A cleaning robot drags its water hose from a swivel on its back. A rigid tube must hold the hose's end out and above the covers, whichever way it trails.

- Root: a stainless hexagon fitting with a socket 13.6 mm across and 10 mm deep, its floor 68 mm from the swivel's axis. The socket points outward and up at 9 degrees, at a height that clears the covers.
- Tip: a hose coupler, 34 mm long, with a G1/4 female thread 10 mm deep.
- The robot's front edge is 371 mm from the swivel's axis. The hose should start at least 500 mm out.
- Load: 30 N down at the coupler's end.
- Water: 5.2 L/min in normal use, up to 6 bar.
- It is grabbed and knocked in handling, and stays wet.
- 200 a year.

Bending at the root decides the pipe. With a length of 525 mm the coupler's end is 539 mm beyond the hexagon, so 30 N makes 16 N m there. A heavy pipe of 13.5 mm with a 5.5 mm bore has a section modulus of 235 mm³ and works at 68 MPa, which leaves room for rough handling.

The root must not be weakened by a thread. It keeps its whole wall, goes 10 mm into the socket and is TIG welded all round. Stainless 304 welds well and needs no coating in the wet.

The tip carries little bending, so it can be threaded: turned down to 13.16 mm for G1/4, with about 3 mm of wall left under the thread. The small bore costs little pressure. At 5.2 L/min the water runs at 3.6 m/s and loses about 0.16 bar along the pipe. Making it takes one saw cut and one turned end.

CAD program (OpenSCAD, mm):

```openscad
// Lance. Pipe with a G1/4 thread at its tip; its root keeps the whole wall, and is TIG welded all round into the hexagon fitting.
//
// z counts outward from the root's end, which stands on the socket's floor, 68 mm from the swivel's axis.

$fn = 96;

G14_D = 13.157;
LANCE_L = 525;
LANCE_D = 13.5;
LANCE_BORE = 5.5;
LANCE_THREAD = 10;
CHAMFER = 1;

b = LANCE_L - LANCE_THREAD - 4;

rotate_extrude()
    polygon([
        [LANCE_BORE / 2, 0],
        [LANCE_D / 2, 0],
        [LANCE_D / 2, b - 1],
        [G14_D / 2, b],
        [G14_D / 2, LANCE_L - CHAMFER],
        [G14_D / 2 - CHAMFER, LANCE_L],
        [LANCE_BORE / 2, LANCE_L]
    ]);
```
